The nut asked for here turns a screw's rotation into the pull that closes a robot thumb.

Datum is the free end of a hardened 3 mm screw with 0.5 mm pitch, z pointing away from its bearing.

What it must do:
- slide in a reamed 5 mm aluminium bore, whose floor lies at z −11.5;
- pull a flat rod, 2 mm thick with an eye of 1.8 mm radius, on a 2 mm cross pin. The pin's axis moves from z 10.5 with the thumb open to z 3.9 with it closed. The rod's far end can't twist about the screw's axis;
- bear 270 N from the drive, and 700 N when somebody pushes the open thumb back;
- run on grease for its whole life, without turning with the screw.

The hand is made 200 times a year and has one such nut.

Phosphor bronze runs well on a hardened, greased screw and slides in aluminium without seizing. The nut is a turned pin, 4.96 mm across for a 5 mm bore, tapped from one end and slotted at the other.

Its length comes from the stroke. The pin's axis is 14.4 mm above the foot, so 3.9 mm of screw is still inside with the thumb open, about seven full threads. At 700 N they bear roughly 50 MPa. Closed, the foot stops 1 mm above the bore's floor, so there is little length left to gain.

The slot is 2.1 mm wide and holds the flat rod with 0.05 mm on each side. As the rod can't twist, neither can the nut, and it needs no key. The two prongs are 1.4 mm thick at the pin. The pin is only 4.5 mm long, to stay inside the bore, and without its chamfered ends it bears on about 0.95 mm of each prong, with 700 / (2 × 2 × 0.95) = 184 MPa in the worst case. Beside the pin's hole, 4 × 0.93 = 3.7 mm² of bronze is left, and sees 700 / 3.7 = 190 MPa in tension. The bar must therefore be hard-drawn, which yields at about 400 MPa.

The model, in FreeCAD:

```python
"""Thumb nut. The origin is on its foot, the tapped end, and z runs toward the slot, away from the screw's bearing.

From the screw's free end, the foot lies at z -3.9 with the thumb open and at z -10.5 with it closed.
"""

import math
import FreeCAD as App
import Part
from FreeCAD import Vector

PLAY = 0.1
RUN = 0.04
LEAD_IN = 0.2
PIN = 2  # light link pin
BOND = 0.02
SEAT = PIN + BOND
EYE = 1.8  # a link's radius round the pin
LINK_THICK = 2
SCREW_D = 3
NUT_PIN = 14.4
NUT_D = 5
NUT_THREAD = 11.8
X = Vector(1, 0, 0)
Z = Vector(0, 0, 1)


def turned(*corners):
    """Revolves the corners (diameter, z) about Z."""
    points = [Vector(d / 2, 0, z) for d, z in corners]
    face = Part.Face(Part.makePolygon(points + points[:1]))
    return face.revolve(Vector(0, 0, 0), Z, 360)


def tap(d, deep, pitch):
    point = math.tan(math.radians(20)) / 2
    core, end = d - pitch, deep + 2 * pitch
    return turned((0, -0.5), (d, -0.5), (d, deep), (core, deep), (core, end), (0, end + core * point))


def ream(d, deep):
    point = math.tan(math.radians(20)) / 2
    return turned((0, -0.5), (d + 2 * LEAD_IN, -0.5), (d + 2 * LEAD_IN, 0), (d, LEAD_IN), (d, deep + 0.5), (0, deep + 0.5 + d * point))


def nut_profile(d, head):
    d, top = d - RUN, NUT_PIN + head
    return [(0, 0), (d - 0.6, 0), (d, 0.3), (d, top - 0.3), (d - 0.6, top), (0, top)]


def nut_holes(d, lead):
    pin_hole = ream(SEAT, d)
    pin_hole.Placement = App.Placement(Vector(d / 2, 0, NUT_PIN), App.Rotation(Z, -X))
    return [tap(SCREW_D, NUT_THREAD, lead), pin_hole]


def nut(d, head, slot, eye, lead, drilled):
    body = turned(*nut_profile(d, head))
    wide, floor = slot + PLAY, NUT_PIN - eye - 0.3
    body = body.cut(Part.makeBox(wide, 2 * d, NUT_PIN + head + 1 - floor, Vector(-wide / 2, -d, floor)))
    if drilled:
        for hole in nut_holes(d, lead):
            body = body.cut(hole)
    return body


drilled = True

result = nut(NUT_D, 2.1, LINK_THICK, EYE, 0.5, drilled)
Part.show(result)
```
